- Keeps a pair of ball bearings in their housing when a vertical ball screw pushes upward.
- All sizes are from the screw's axis and the housing's top face.
- The bearings' outer rings are 22 mm in diameter and stand 0.2 mm above the housing.
- A collar, 12 mm in diameter, turns with the screw. On it, 4.2 mm above the housing, sits a lock nut 14 mm across flats.
- The housing has M4 threads 16 mm to the left and right of the axis. It reaches 48 mm to each side and 18 mm forward; a wall stands 18 mm behind.
- Upward force: 640 N when the axis stalls.
- Needed: 200 a year.

The cap must press only on the outer rings and stay below the turning nut. A flat plate does both. It is laser-cut from S235, 3 mm thick, 46 x 30 mm with round ends, and needs no machining. Its top lies 1 mm under the lock nut, so it can't be much thicker.

The 18 mm hole leaves a 2 mm wide band on the outer ring and 3 mm of air round the collar. Because the rings stand 0.2 mm proud, the cap clamps them and not the housing.

That gap also limits the screws. Beside the hole only 12 mm of width remains. At 0.3 N m each M4 pulls about 375 N, so the two hold 750 N against 640 N, a thin margin to be tested, and the plate sees about 375 x 9.6 / 18 = 200 MPa. Tightened harder, it would bend, so the torque belongs on the assembly sheet. Zinc plating keeps off rust.

The model, in build123d:

```python
"""Bearing cap. Its underside is at z = 0, which lies 0.2 mm above the housing's top face."""

from build123d import *

CAP_T = 3
CAP_SCREW_Y = 16
CLEAR = {3: 3.4, 4: 4.5, 5: 5.5, 6: 6.6, 8: 9}
Z = Vector(0, 0, 1)
CUT = Mode.SUBTRACT
HANGING = (Align.CENTER, Align.CENTER, Align.MAX)
BOTH = (-1, 1)


def seat(at, normal=Z, along=None):
    """The place at a point of a face, with z along the face's outward normal."""
    return Plane(origin=at, z_dir=normal, x_dir=along).location


def drill(spots, normal, d, depth):
    with Locations(*[seat(p, normal) for p in spots]):
        Cylinder(d / 2, depth, align=HANGING, mode=CUT)


def oblong(length, width, at=(0, 0), angle=0):
    with BuildSketch() as sketch:
        with Locations(at):
            SlotOverall(length, width, rotation=angle)
    return sketch.sketch


def along_z(sketch, z, mode=Mode.ADD):
    extrude(Plane.XY.offset(z[0]) * sketch, z[1] - z[0], dir=Z, mode=mode)


with BuildPart() as part:
    along_z(oblong(2 * CAP_SCREW_Y + 14, 30, angle=90), (0, CAP_T))
    drill([(0, 0, CAP_T)], Z, 18, CAP_T)
    drill([(0, s * CAP_SCREW_Y, CAP_T) for s in BOTH], Z, CLEAR[4], CAP_T)

result = part.part
```
